Where the round base of a serving robot ends, a part must close the gap between its shell and its deck. All sizes are from the base's centre at floor level, angles from the front: the steel deck has a radius of 216 mm, its top at z = 262 and M4 threads on radius 205 at 70, 150, 210 and 290 degrees; the shells below have a radius of 240 mm and end at z = 233; the front one is open above z = 168 ahead of y = -27; the rear one has a free upper edge that must be kept in line, and comes off so that electronics up to z = 231, within 100 mm of the middle, can be drawn out to the rear. A 3 mm cover disc of 224 mm radius lies flush on top at z = 284; a column's foot, 358 mm wide, stands at z = 265 ahead of y = -148, round a frame foot of 190 x 84 mm centred at y = -156; and three sensors look out at z = 246, at 0 and ±60 degrees, through oval bezels of 39 x 13 mm, whose flanges, 2.7 mm wide all round, lie on the part's face. Apart from leaning hands it bears no load; 2,000 a year.

One moulding can do all this if its section is open below: an outer wall, a top and an inner step down to the deck, all of ABS about 3 mm thick. The core then draws straight out.

The inner flange lies on the deck and takes the four M4 screws. Above it, a seat 3 mm deep holds the cover disc flush, with 0.5 mm of play round it. The outer edge is rounded by 11 mm.

In front, the upper part is cut away for the column's foot, which hides the cut. A second opening, 2 mm larger all round than the frame foot, lets that sit directly on the steel.

The sensor ovals face outward, so three slides form them; the outer two draw straight to the side. Six thin ribs reach 7 mm below the ring at the rear and stand behind the free edge of the rear shell, so that it cannot be pushed in at these places. Between the middle two, 240 mm are left open for the electronics; there only the shell's own stiffness holds the edge, and a hand can push it out of line. The rear shell's designer is therefore asked for a lip inside this stretch of its edge, 8 mm wide and 1.8 mm thick, which comes off with it; until the shell has this lip, its edge is not surely kept in line here. The ribs are 1.8 mm thick under the 3 mm top, 60% of the wall, and 0.9 mm at their lower ends, which leaves them about 0.5 degrees of draft; with 2.5 mm under the top, 85% of the wall, sink marks would show outside. Two small webs round the corners of the opening in the front shell.

The part in FreeCAD (millimetres):

```python
"""Upper ring."""

import math

import FreeCAD as App
import Part
from FreeCAD import Vector

WALL = 3
DRAFT = math.tan(math.radians(0.6))
CLEAR = {3: 3.4, 4: 4.5, 5: 5.5, 6: 6.6, 10: 10.5}  # ISO 273 clearance holes
BASE_R = 240
RING_Z = 233
RING_TOP = 284
RING_EDGE = 11
FOOT_Z = 265
RECESS_END_Y = -26
RING_WINDOW = (39, 13)
SENSOR_Z, SENSOR_ANGLES = 246, (0, 60, -60)
COVER_R, COVER_Z = 224, 281  # the black deck cover
RING_SCREW_R, RING_SCREW_ANGLES = 205, (70, 150, 210, 290)
RING_RIB_ANGLES = (105, 125, 148, 212, 235, 255)  # they back the rear shell's top edge, and the electronics slide out between the middle two
COLUMN_BACK_Y = -148
COLUMN_ROWS = (
    (FOOT_Z, -156, 0, 179, 83, 8, 8, 169, 2),
    (274, -156, 0, 177, 82, 8, 8, 166, 2),
    (284, -158, 0, 170, 79, 10, 10, 152, 2),
    (292, -163, 0, 159, 74, 13, 15, 130, 2),
    (302, -170, 0, 147, 66, 16, 22, 108, 2),
    (317, -177, 0, 135, 59, 19, 29, 88, 2),
    (350, -183, 0, 126, 53, 20, 35, 76, 2),
    (400, -179, 0, 131, 57, 20, 31, 85, 2),
    (475, -171, 0, 142, 65, 20, 23, 108, 2),
    (590, -166, 0, 150, 70, 20, 18, 125, 2),
    (700, -166, 0, 151, 68, 20, 18, 126, 2),
    (790, -166, 0, 145, 64, 20, 18, 120, 2),
    (875, -167, 0, 133, 59, 21, 19, 108, 2),
    (930, -170, 0, 123, 57, 23, 22, 97, 2),
    (965, -171, 0, 116, 57, 24, 23, 89, 2),
    (1000, -172, 0, 107, 48, 25, 24, 79, 2),
    (1030, -174, 1, 100, 41, 26, 26, 70, 2),
    (1050, -172, 9, 96, 43, 30, 23, 62, 2),
    (1072, -160, 17, 101, 61, 44, 33, 50, 2),
    (1096, -149, 24, 117, 80, 62, 64, 42, 2.1),
    (1123, -136, 30, 137, 104, 82, 122, 42, 2.25),
    (1148, -130, 35, 144, 124, 102, 152, 45, 2.4),
    (1170, -131, 40, 146, 137, 120, 143, 37, 2.4),
    (1188, -138, 45, 146, 143, 132, 115, 14, 2.15),
)
PLATE_T = 6
DECK_Z = 256
DECK_TOP = DECK_Z + PLATE_T
FRAME_FOOT = (190, 84)
FRAME_FOOT_Y = -156
SEAM_ANGLE = 20  # the column's foot removes the seams here


def sin(degrees):
    return math.sin(math.radians(degrees))


def cos(degrees):
    return math.cos(math.radians(degrees))


def around(radius, angle):
    """A point in plan, at an angle from straight ahead toward the robot's left."""
    return radius * sin(angle), -radius * cos(angle)


def closed(half):
    """The corners of a symmetric outline, from those of its +x half."""
    return [*half, *((-x, y, r) for x, y, r in reversed(half) if x)]


def oblong(length, width, radius, x=0, y=0):
    """The corners of a rounded rectangle."""
    return [(x + u * length / 2, y + v * width / 2, radius) for u, v in ((1, -1), (1, 1), (-1, 1), (-1, -1))]


def outline(corners, inset=0, z=0):
    """Lines and tangent arcs round corners (x, y, radius) that run anticlockwise, moved in by inset."""
    turns, edges = [], []
    for k, (x, y, radius) in enumerate(corners):
        here = Vector(x, y, z)
        come = (here - Vector(*corners[k - 1][:2], z)).normalize()
        go = (Vector(*corners[(k + 1) % len(corners)][:2], z) - here).normalize()
        turn = math.atan2(come.cross(go).z, come.dot(go))
        here = here + Vector(-come.y - go.y, come.x + go.x, 0) * (inset / (1 + come.dot(go)))
        radius = radius and max(radius - inset * math.copysign(1, turn), 0.3)
        reach = radius * math.tan(abs(turn) / 2)
        middle = here + (go - come).normalize() * (radius * (1 / math.cos(turn / 2) - 1))
        turns.append((here - come * reach, middle, here + go * reach))
    for (start, middle, end), (onward, _, _) in zip(turns, turns[1:] + turns[:1]):
        if (end - start).Length > 1e-6:
            edges.append(Part.Arc(start, middle, end).toShape())
        if (onward - end).Length > 1e-6:
            edges.append(Part.LineSegment(end, onward).toShape())
    return Part.Wire(edges)


def oval(length, width, inset=0, z=0):
    """Two half circles joined by lines, moved in by inset."""
    x, r = (length - width) / 2, width / 2 - inset
    return Part.Wire([
        Part.Arc(Vector(x, -r, z), Vector(x + r, 0, z), Vector(x, r, z)).toShape(),
        Part.LineSegment(Vector(x, r, z), Vector(-x, r, z)).toShape(),
        Part.Arc(Vector(-x, r, z), Vector(-x - r, 0, z), Vector(-x, -r, z)).toShape(),
        Part.LineSegment(Vector(-x, -r, z), Vector(x, -r, z)).toShape(),
    ])


def tiers(corners, *levels):
    """A drafted body: the outline at each level (height, inset), joined by straight faces."""
    return Part.makeLoft([outline(corners, inset, z) for z, inset in levels], True, True)


def turned(corners, start=SEAM_ANGLE):
    """A section (radius, height, corner radius) revolved about z, from an angle as in around()."""
    section = Part.Face(outline(corners)).rotated(Vector(0, 0, 0), Vector(1, 0, 0), 90)
    return section.revolve(Vector(0, 0, 0), Vector(0, 0, 1), 360).rotated(Vector(0, 0, 0), Vector(0, 0, 1), start - 90)


def sensor_opening(angle):
    """The outer two run straight to the side, behind their bezels"""
    if not angle:
        opening = Part.makeLoft([oval(*RING_WINDOW, inset, z) for z, inset in ((-5, -0.1), (120, -1.5))], True, True)
        place = App.Placement(Vector(0, -BASE_R, SENSOR_Z), App.Rotation(Vector(1, 0, 0), 90))
    else:
        length = RING_WINDOW[0] * sin(abs(angle)) + WALL * cos(angle) + 0.3
        opening = tiers(oblong(length, RING_WINDOW[1], 5.5), (-14, 0), (120, -1.4))
        side = math.copysign(1, angle)
        place = App.Placement(Vector(*around(BASE_R - 2.4, angle), SENSOR_Z),
                              App.Rotation(Vector(0, 1, 0), Vector(0, 0, side), Vector(side, 0, 0), "ZXY"))
    return opening.transformed(place.toMatrix())


def foot_room(grown):
    """What the column's foot takes out of the ring."""
    half = COLUMN_ROWS[0][3] + 0.6
    return tiers(closed([(half, -300, 0), (half, COLUMN_BACK_Y + 0.5, 8)]), (FOOT_Z - 0.3 - grown, -grown), (RING_TOP + 5, -grown - 0.4))


def ring_ribs(length, *levels):
    """Under the top they reach 60% of its thickness, so that no sink marks show."""
    rib = tiers(oblong(1, length, 0, 0, -COVER_R - 4 - length / 2), *levels)
    return [rib.rotated(Vector(0, 0, 0), Vector(0, 0, 1), angle) for angle in RING_RIB_ANGLES]


def ring_hollow():
    """An outer room, whose seam lies in a rib, and an inner one that overlaps it."""
    low, top, lip = RING_Z - 10, RING_TOP - WALL, COVER_R + WALL
    outer = turned([(BASE_R - WALL, low, 0), (BASE_R - WALL - 0.7, top, RING_EDGE - WALL), (lip + 0.5, top, 0), (lip + 0.5, low, 0)], RING_RIB_ANGLES[2])
    inner = turned([(lip + 1, low, 0), (lip + 1, top, 0), (lip, top, 0), (lip - 0.2, COVER_Z - WALL, 0),
                    (COVER_R - 7, COVER_Z - WALL, 0), (COVER_R - 8, DECK_TOP, 0), (150, DECK_TOP, 0), (150, low, 0)])
    return outer.fuse(inner).cut(foot_room(FOOT_Z - 0.3 - DECK_TOP))


def recess_corners():
    """Two webs under the ring, which round the upper corners of the front shell's opening."""
    end, low = RECESS_END_Y - 1.7, RING_Z - 9
    wall = turned([(BASE_R - WALL + 0.2, low - 1, 0), (BASE_R - 0.25, low - 1, 0), (BASE_R - 0.1, RING_Z, 0), (BASE_R - WALL + 0.05, RING_Z, 0)])
    web = outline([(end, low, 0), (end + 0.2, RING_Z + 1, 0), (end - 10.2, RING_Z + 1, 0), (end - 10, RING_Z - 0.5, 0), (end - 1.2, RING_Z - 0.5, 8), (end - 1, low, 0)], 0, -300)
    across = App.Placement(Vector(0, 0, 0), App.Rotation(Vector(0, 1, 0), Vector(0, 0, 1), Vector(1, 0, 0), "ZXY"))
    return wall.common(Part.Face(web).extrude(Vector(0, 0, 600)).transformed(across.toMatrix()))


flange = DECK_TOP + WALL
ring = turned([(BASE_R, RING_Z, 0), (BASE_R - 0.6, RING_TOP, RING_EDGE), (COVER_R + 0.5, RING_TOP, 0), (COVER_R + 0.4, COVER_Z, 0), (COVER_R - 10, COVER_Z, 1.5), (COVER_R - 11, flange, 1.5),
               (RING_SCREW_R - 8, flange, 0), (RING_SCREW_R - 9, RING_Z, 0)])
ring = ring.cut(ring_hollow().cut(ring_ribs(10, (RING_Z, 0), (RING_TOP, -0.42))))
ring = ring.fuse(ring_ribs(8.6, (RING_Z - 7, 0.05), (RING_Z, 0)) + [recess_corners()])
ring = ring.cut(foot_room(0))
ring = ring.cut(tiers(oblong(FRAME_FOOT[0] + 4, FRAME_FOOT[1] + 4, 12, 0, FRAME_FOOT_Y), (DECK_TOP - 1, 0), (FOOT_Z + 1, -0.1)))
ring = ring.cut([sensor_opening(angle) for angle in SENSOR_ANGLES])
ring = ring.cut([Part.makeCone(CLEAR[4] / 2, CLEAR[4] / 2 + 5 * DRAFT, 5, Vector(*around(RING_SCREW_R, angle), DECK_TOP)) for angle in RING_SCREW_ANGLES])

result = ring.removeSplitter()
Part.show(result)
```
